This piece shuts the blind end of a gas spring's tube and carries the joint that fixes the strut to a frame. The tube is 15 mm outside and 13 mm inside; take its end face as the datum.

Outward, a plastic ball socket screws on. Its end face, 11.5 mm across, must sit 5 mm from the datum. It has an M5 x 0.8 hole tapped to 13.2 mm from that face, behind a recess 7.6 mm wide and 0.5 mm deep. Inward, this piece stops the piston rod: at full travel the rod's end lands on it 1 mm from the datum, so nothing may reach further in.

Gas at up to 61 bar acts on the whole bore, about 810 N. The strut's thrust of 172 N goes into the socket. The joint to the tube has to stay gas-tight for life in a damp cab. Yearly need: 100,000.

A welded joint seals and holds at once, so the cap is low-carbon C10C. It is cold headed with a rolled thread, which suits 100,000 a year and wastes little steel.

A plug of 12.9 mm by 1 mm centres the cap in the bore with 0.05 mm a side, and its flat end stops the rod 1 mm from the datum. The rim matches the tube's 15 mm, so the seam melts two flush edges. On a 1 mm wall the 810 N gives about 18 MPa.

The rim is 2 mm thick with a 1.1 mm radius. A boss of 11.5 mm continues the socket's shank and brings its seat to 5 mm. From there the M5 pin stands out 12 mm, 1.2 mm short of the end of the tapping, so the socket lands on the boss and not on the pin's tip. The first 0.8 mm of the pin stays at the rolling diameter of 4.48 mm, as thread run-out. Rim and boss are rounded for heading.

The part in CadQuery (millimetres):

```python
"""End cap. Along z from the weld seam; the plug points to -z."""

import cadquery as cq

TUBE_D = 15
WALL = 1
BORE = TUBE_D - 2 * WALL
THREAD_D, THREAD_P, THREAD_L = 5, 0.8, 11.5
TIP_CHAMFER = 0.6
CAP_RIM, CAP_RIM_R, CAP_ROOT_R, CAP_BOSS_L, CAP_BOSS_R = 2, 1.1, 0.6, 3, 0.4
PLUG_D, PLUG_L = BORE - 0.1, 1
SHANK_D = 11.5
RECESS_DEPTH = 0.5
CHAMFER = 0.3  # the plug's lead-in, and the radius at the pin's root


def roll_blank(d, pitch):
    """The diameter on which a thread is rolled."""
    return d - 0.65 * pitch


CAP_L = CAP_RIM + CAP_BOSS_L

plug, boss, pin, tip = PLUG_D / 2, SHANK_D / 2, THREAD_D / 2, CAP_L + RECESS_DEPTH + THREAD_L
root, run_out = roll_blank(THREAD_D, THREAD_P) / 2, CAP_L + THREAD_P
result = (
    cq.Workplane("XZ")
    .moveTo(0, -PLUG_L)
    .lineTo(plug - CHAMFER, -PLUG_L)
    .lineTo(plug, -PLUG_L + CHAMFER)
    .lineTo(plug, 0)
    .lineTo(TUBE_D / 2, 0)
    .lineTo(TUBE_D / 2, CAP_RIM - CAP_RIM_R)
    .tangentArcPoint((-CAP_RIM_R, CAP_RIM_R))
    .lineTo(boss + CAP_ROOT_R, CAP_RIM)
    .tangentArcPoint((-CAP_ROOT_R, CAP_ROOT_R))
    .lineTo(boss, CAP_L - CAP_BOSS_R)
    .tangentArcPoint((-CAP_BOSS_R, CAP_BOSS_R))
    .lineTo(root + CHAMFER, CAP_L)
    .tangentArcPoint((-CHAMFER, CHAMFER))
    .lineTo(root, run_out)
    .lineTo(pin, run_out)
    .lineTo(pin, tip - TIP_CHAMFER)
    .lineTo(pin - TIP_CHAMFER, tip)
    .lineTo(0, tip)
    .close()
    .revolve(360, (0, 0, 0), (0, 1, 0))
)
```
